- Front body of a small servo motor; carries the stator and front bearing, and bolts to a machine plate. 20,000 a year.
- Datum: mounting face and shaft axis; distances run rearward.
- Plate: pilot 30 h7, 2.5 high; four M3 screws (heads 5.5) on a 45 mm circle, inserted from behind.
- Bearing: 26 outside, from 4.5 to 12.5, free to slide; a wave washer behind it, 25.6 x 21.4, 1.4 high.
- The 20 mm rotor enters from the front.
- Stator: 35 mm, from 20 to 64.8, bonded. Ahead of it, a 34 mm insulator 3 thick, with three prongs 5 wide, at the top and 30 degrees either side, reaching to 13.5 inside 32.9 mm. The coil ends reach to 16.4.
- Rear housing: meets at 76; spigot 36.57, 4 long, with an O-ring 35 x 1 at 73.6; four M2.5 screws at ±15.3 both ways, entering 5.2.
- 208 N across the bearing, 1.3 Nm, 40 W of heat, coolant splash on the housing; the shaft's exit is open (IP40) and must be kept clear of it.
- Neighbouring motors at 45 mm pitch.

The shape has a flange, deep bores from both ends and four outside pockets, so I die-cast it in A380 and turn the seats and joint faces. The pockets run from the flange to 44 mm, with walls 12.75 off the middle. That clears an M3 head by 0.5 and leaves 1.4 mm of wall round the stator. Behind them the corners are full and take the M2.5 threads.

The stator's seat is 35.08: the 0.08 of play holds adhesive, which needs only 0.02 MPa for 1.3 Nm. A shoulder at 20 sets the stack's place, and a bore of 36.6 at the rear takes the spigot.

The bearing's bore ends in a step of 21.4, which backs the washer yet lets the 20 mm rotor through. Round it I core out a ring, which leaves about 1.8 mm of wall at the bearing's rear end, and tie it with five ribs. Only the widest gap between ribs, at the top, admits the three prongs, so the stator can't go in turned.

The part in build123d (millimetres):

```python
"""Front housing."""

import functools
import math
from build123d import *

BODY, CROWN_R, CORNER_R = 40, 62, 4  # across the crowned sides
SEAM_X, COVER_X, SEAM_EDGE = 76, 108.8, 0.2
DRAFT, CORE_DRAFT = 1, 1.5
FLANGE, FLANGE_T, FLANGE_R, FLANGE_EDGE = 40, 5.7, 3.5, 0.3
BOLT_CIRCLE, BOLT_HOLE, BOLT_SINK = 45, 3.4, 4.3  # motor flange 40, for M3
PILOT_D, PILOT_H, PILOT_EDGE = 30, 2.5, 0.4  # h7
PILOT_UNDERCUT_D, PILOT_UNDERCUT_W = 29.7, 0.8
RELIEF_AT, RELIEF_R, RELIEF_END, RELIEF_DRAFT, RELIEF_EDGE = 12.75, 2.5, 44, 2, 0.4
TIE_AT = 15.3
TIE_LENGTH = 40
LEAD_IN = 0.3
DRILL_POINT = 140
TAPS = {2.5: (0.45, 2.05), 3: (0.5, 2.5)}  # pitch and tap drill
TAP_PAST, DRILL_PAST = 3, 2  # pitches that the tap runs past the screw's tip, and the drill past the tap
FRONT_BEARING = (10, 26, 8)  # 6000: bore, outside, width
FRONT_BEARING_X = 4.5
MOUTH_D, MOUTH_DEPTH = 26.8, 1.3
WAVE_ID = 21.4
WAVE_HIGH = 1.4
WAVE_X = FRONT_BEARING_X + FRONT_BEARING[2]
BOSS_D, BOSS_END, BOSS_ROOT, BOSS_ROOM_D = 29.4, 15.5, 9.5, 33.3  # cored ring round the front bearing
BOSS_RIBS, BOSS_RIB_W, BOSS_RIB_SUNK = 5, 4, 0.3
SLOTS, SHEET, SHEETS, STACK_X = 12, 0.35, 128, 20
STACK = SHEET * SHEETS
SLOT_ANGLE = 360 / SLOTS
STATOR_D = 35
STATOR_PLAY = 0.08
INSULATOR_H = 3
PRONG_TEETH = (-1, 0, 1)
PRONG_W = 5
PRONG_PLAY = 0.15
END_ROOM_D = 34.3
SPIGOT_D = 36.6
RIDGE_W, RIDGE_TOP, RIDGE_DRAFT = 19.2, 25.3, 7
COVER_SEAT = 2


def slope(angle):
    return math.tan(math.radians(angle))


def square(half):
    return [(a * half, b * half) for a in (-1, 1) for b in (-1, 1)]


def across(x):
    return Plane.YZ.offset(x)


def outline(points, plane=Plane.XY):
    with BuildSketch(plane) as sketch:
        with BuildLine():
            Polyline(*points, close=True)
        make_face()
    return sketch.sketch.faces()[0]


def half_section(steps, axis="X"):
    """Half the section of a round shape, from (place along the axis, diameter)."""
    if axis == "X":
        return outline([(at, d / 2) for at, d in steps])
    return outline([(d / 2, at) for at, d in steps], Plane.XZ)


def tap_depth(d, entry):
    """How deep the tap goes for a screw that enters so far: its lead cuts no full thread."""
    return entry + TAP_PAST * TAPS[d][0]


def drill_depth(d, thread):
    """Depth of the tap drill's full diameter."""
    return thread + DRILL_PAST * TAPS[d][0]


TIE_THREAD = tap_depth(2.5, TIE_LENGTH - (COVER_X + COVER_SEAT - SEAM_X))


def tapped_hole(d, thread):
    """A blind tapped hole, from Z = 0 down."""
    drill, depth = TAPS[d][1], drill_depth(d, thread)
    point = depth + drill / 2 / slope(DRILL_POINT / 2)
    with BuildPart() as hole:
        revolve(half_section([(0, 0), (0, d), (-thread, d), (-thread, drill), (-depth, drill), (-point, 0)], "Z"), Axis.Z)
    return hole.part


def body_section(x, ridge=False):
    """Four crowned sides with blended corners. The ridge is for another part; here it stays off."""
    centre = CROWN_R - BODY / 2
    corner = (math.sqrt(2 * CROWN_R**2 - centre**2) - centre) / 2
    corners = [(corner, -corner), (corner, corner), (-corner, corner), (-corner, -corner)]
    with BuildSketch(across(x)) as section:
        with BuildLine():
            for start, end in zip(corners, corners[1:] + corners[:1]):
                RadiusArc(start, end, -CROWN_R)
        make_face()
        fillet(section.vertices(), CORNER_R)
        if ridge:
            root = RIDGE_W / 2 + RIDGE_TOP * slope(RIDGE_DRAFT)
            Polygon((root, 0), (RIDGE_W / 2, RIDGE_TOP), (-RIDGE_W / 2, RIDGE_TOP), (-root, 0), align=None)
            fillet([v for v in section.vertices() if v.Y > 0 and abs(v.X) < root - 1], 0.5)
    return section.sketch


def relief():
    """The way for a mounting screw and its key along one upper corner."""
    lean = BODY / 4 * slope(RELIEF_DRAFT)
    far = RELIEF_AT + BODY / 4
    with BuildPart() as way:
        with BuildSketch(across(0)) as section:
            Polygon((RELIEF_AT, RELIEF_AT), (far, RELIEF_AT - lean), (far, far), (RELIEF_AT - lean, far), align=None)
            fillet(section.vertices().sort_by_distance((0, 0, 0))[0], RELIEF_R)
        extrude(amount=RELIEF_END + 1)
        split(bisect_by=Plane((RELIEF_END, 0, RELIEF_AT + 3), z_dir=(-1, 0, slope(RELIEF_DRAFT))))
        fillet(way.faces().sort_by(Axis.X)[-1].edges().sort_by_distance((RELIEF_END, 0, 0))[:3], RELIEF_EDGE)
    return way.part


@functools.cache
def front_housing_skin():
    with BuildPart() as flange:
        with BuildSketch(across(0)):
            RectangleRounded(FLANGE, FLANGE, FLANGE_R)
        extrude(amount=FLANGE_T + 1, taper=-DRAFT)
        for side in (-1, 1):  # its back leans away from the die's parting
            split(bisect_by=Plane((FLANGE_T, 0, 0), z_dir=(-1, 0, side * slope(DRAFT))))
        chamfer(flange.faces().sort_by(Axis.X)[0].edges(), FLANGE_EDGE)
    way = relief()
    with BuildPart() as skin:
        extrude(body_section(FLANGE_T / 2), amount=SEAM_X - FLANGE_T / 2)
        chamfer(skin.faces().sort_by(Axis.X)[-1].edges(), SEAM_EDGE)
        for ways in (way, way.mirror(Plane.XY)):
            add([ways, ways.mirror(Plane.XZ)], mode=Mode.SUBTRACT)
        add(flange.part)
    return skin.part


def boss_room():
    """The cored ring round the front bearing's boss. Only the widest pocket between its ribs takes the stator's key."""
    lean, middle = 2 * (BOSS_END - BOSS_ROOT) * slope(CORE_DRAFT), (BOSS_D + BOSS_ROOM_D) / 4
    first = max(PRONG_TEETH) * SLOT_ANGLE + math.degrees(((PRONG_W + BOSS_RIB_W) / 2 + PRONG_PLAY) / middle)
    with BuildPart() as room:
        revolve(half_section([(BOSS_END, BOSS_D), (BOSS_ROOT, BOSS_D + lean), (BOSS_ROOT, BOSS_ROOM_D - lean), (BOSS_END, BOSS_ROOM_D)]), Axis.X)
        fillet(room.faces().sort_by(Axis.X)[0].edges(), 0.7)
        with BuildSketch(across(BOSS_END - BOSS_RIB_SUNK)):
            with PolarLocations(middle, BOSS_RIBS, 90 + first, 360 - 2 * first, endpoint=True):
                Rectangle(BOSS_ROOM_D - BOSS_D, BOSS_RIB_W)
        extrude(amount=BOSS_END - BOSS_ROOT, dir=(-1, 0, 0), taper=-CORE_DRAFT, mode=Mode.SUBTRACT)
    return room.part


PILOT_STEPS = [
    (-PILOT_H, PILOT_D - 2 * PILOT_EDGE), (PILOT_EDGE - PILOT_H, PILOT_D), (-PILOT_UNDERCUT_W, PILOT_D), (-PILOT_UNDERCUT_W / 2, PILOT_UNDERCUT_D), (0, PILOT_UNDERCUT_D),
]
FRONT_BORE_STEPS = [
    (-PILOT_H, MOUTH_D), (MOUTH_DEPTH - PILOT_H, FRONT_BEARING[1]), (WAVE_X + WAVE_HIGH, FRONT_BEARING[1]), (WAVE_X + WAVE_HIGH, WAVE_ID), (BOSS_END, WAVE_ID),
]
STACK_END = STACK_X + STACK
SEAT_D, SEAT_CONE, SEAT_UNDERCUT = STATOR_D + STATOR_PLAY, 4 * SHEET, 4 * SHEET
SEAT_END = STACK_END - SEAT_CONE / 2  # the cone begins over the stack, which leaves room for the moulding gate on the insulator behind it
END_ROOM_STEPS = [(STACK_X, END_ROOM_D), (STACK_X - INSULATOR_H, END_ROOM_D), (BOSS_END, BOSS_ROOM_D)]
STATOR_SEAT_STEPS = [  # register, stator seat with an undercut at its shoulder, room for the coil ends
    (SEAM_X, SPIGOT_D + 2 * LEAD_IN), (SEAM_X - 0.8, SPIGOT_D), (SEAT_END + SEAT_CONE, SPIGOT_D), (SEAT_END, SEAT_D),
    (STACK_X + SEAT_UNDERCUT, SEAT_D), (STACK_X + 0.6, STATOR_D + 0.4), (STACK_X, STATOR_D + 0.4), *END_ROOM_STEPS,
]

with BuildPart() as housing:
    add(front_housing_skin())
    revolve(half_section([(-PILOT_H, 0), *PILOT_STEPS, (0, 0)]), Axis.X)
    revolve(half_section([(-PILOT_H, 0), *FRONT_BORE_STEPS, *reversed(STATOR_SEAT_STEPS), (SEAM_X, 0)]), Axis.X, mode=Mode.SUBTRACT)
    add(boss_room(), mode=Mode.SUBTRACT)
    with Locations(Plane((0, 0, 0), x_dir=(0, 1, 0), z_dir=(-1, 0, 0))):
        with PolarLocations(BOLT_CIRCLE / 2, 4, 45):
            CounterSinkHole(BOLT_HOLE / 2, BOLT_SINK / 2, FLANGE_T + 1, counter_sink_angle=90)
    with Locations(across(SEAM_X)):
        with Locations(*square(TIE_AT)):
            add(tapped_hole(2.5, TIE_THREAD), mode=Mode.SUBTRACT)

result = housing.part
```
